Fingers must stay out of an exoskeleton's hip drive. As the hip bends past 50 degrees, a gap opens between the housing's lip and the twin rods inside. Design a guard that rides between the rods and keeps that gap shut to a 12 mm fingertip.

Origin: the rods' upper axis, x toward their lower pin at 110 mm, y toward the lip. The rods' inner faces are 28 mm apart. They offer M3 countersunk holes at (55, 9) and (72, 8).

From 50 to 135 degrees of flexion the lip's edge passes (100, 19), (83, 23), (67, 27), (51, 29) and (33, 28). An 8 mm screw spindle runs from the origin, midway between the rods, at 13 to 53 degrees from x toward y. The crank's eye, of 12 mm radius, surrounds the pin. Its hub, of 25 mm radius, comes up to a centre at (71, -22). A straight flank joins the two on the side that faces the guard at full flexion; the crank's lobe, of 56.5 mm radius about the hub's centre, fills the other side. Up to 50 degrees the lobe shuts the gap; at full extension the hub's centre stands at (149.5, -21.5).

Loads are a push by hand and keeping the rods in step. 200 a year, indoors.

The lip's path in the rods' own frame is a shallow arc, so I give the guard a belly that follows it 1.5 to 3 mm inside. That stays shut to a fingertip from 50 degrees to full flexion.

It is milled from 6061-T6, 28 mm thick to fill the space between the rods, then tumbled and anodised. Loads are light, so a stronger alloy would gain nothing.

The lower edge runs 3 mm above the line of the rods and rises toward the pin, which clears the crank's hub, flank, eye and lobe. The spindle needs a way through: a groove 9.5 mm wide, open toward the lip. Its floor lies along the spindle's flattest angle, 13 degrees, with 0.75 mm to spare. The groove is itself too narrow for the fingertip.

On each side two M3 threads, 8 mm deep, take the rods' screws and tie the pair together. Pockets cut right through inside a 2.5 mm rim lighten the belly.

The part in FreeCAD (millimetres):

```python
"""Hip rod shield. Ties the twin rods. Once the crank's lobe has turned past the housing's lip, its belly follows the lip and keeps the mouth shut.
x lies along the groove that clears the screw."""

import math
import FreeCAD as App
import Part
from FreeCAD import Vector

ROD = 110
TIES = ((38, 8), (55, 9))
SHIELD = ((9, 11, 1), (9, 16, 1), (55, 28, 60), (80, 26, 1), (80, 22, 1), (58, 3, 6), (45, 3, 10))
SCREW_Y = 70
SCREW_D = 8
CRANK_R = 45
ROD_X = 14
SCREW_GROOVE = SCREW_D / 2 + 0.75
SMALL_POCKET_R = 3.5
PITCH = {3: 0.5, 4: 0.7, 5: 0.8, 6: 1, 8: 1.25}
Z = Vector(0, 0, 1)


def rounded_corner(before, corner, after):
    """Start, middle and end of the arc that rounds a corner (u, v, r)."""
    p = Vector(corner[0], corner[1], 0)
    a = (Vector(before[0], before[1], 0) - p).normalize()
    b = (Vector(after[0], after[1], 0) - p).normalize()
    half, r = a.getAngle(b) / 2, corner[2]
    middle = (a + b).normalize()
    return [p + a * (r / math.tan(half)), p + middle * (r / math.sin(half) - r), p + b * (r / math.tan(half))]


def outline(*corners):
    """A face through rounded corners (u, v, r)."""
    stations = [rounded_corner(corners[k - 1], c, corners[(k + 1) % len(corners)]) for k, c in enumerate(corners)]
    edges = []
    for here, following in zip(stations, stations[1:] + stations[:1]):
        edges.append(Part.Arc(*here).toShape())
        if (here[-1] - following[0]).Length > 1e-6:
            edges.append(Part.LineSegment(here[-1], following[0]).toShape())
    return Part.Face(Part.Wire(edges))


def pad_z(face, z0, z1):
    """Extrudes a face in (x, y) from z0 to z1."""
    return face.translated(Z * z0).extrude(Z * (z1 - z0))


def tapped(at, side, m, depth):
    """A blind tapped hole from its mouth, along z (side 1) or against it (side -1), with the drill's point beyond the thread."""
    r = round(m - PITCH[m], 1) / 2
    drilled = depth + 3 * PITCH[m]
    corners = [(0, 0), (m / 2, 0), (m / 2, depth), (r, depth), (r, drilled), (0, drilled + 0.6 * r), (0, 0)]
    section = Part.Face(Part.makePolygon([at + Vector(u, 0, side * v) for u, v in corners]))
    return section.revolve(at, Z, 360)


def rod_lean():
    """The least angle between rod and screw."""
    return math.degrees(math.asin((SCREW_Y - CRANK_R) / ROD))


lean = -rod_lean()
profile = outline(*[(ROD - s, v, r) for s, v, r in SHIELD]).rotated(Vector(0, 0, 0), Z, lean)
part = pad_z(profile, -ROD_X, ROD_X)

region = profile.makeOffset2D(-2.5).common(Part.makePlane(ROD, 40.5, Vector(0, -0.5, 0))).Faces[0]
pocket = region.makeOffset2D(-SMALL_POCKET_R).makeOffset2D(SMALL_POCKET_R)
part = part.cut(pad_z(pocket, -ROD_X, ROD_X))

groove = Part.makeBox(ROD, 40 + SCREW_GROOVE, 2 * SCREW_GROOVE, Vector(0, -SCREW_GROOVE, -SCREW_GROOVE))
part = part.cut(groove)

# where the twin rods are screwed to the shield between them
turn = App.Rotation(Z, lean)
for s, v in TIES:
    for side in (-1, 1):
        at = turn.multVec(Vector(ROD - s, v, side * ROD_X))
        part = part.cut(tapped(at, -side, 3, 8))   # at (55, 9) the drill runs through into the groove

result = part.removeSplitter()
Part.show(result)
```
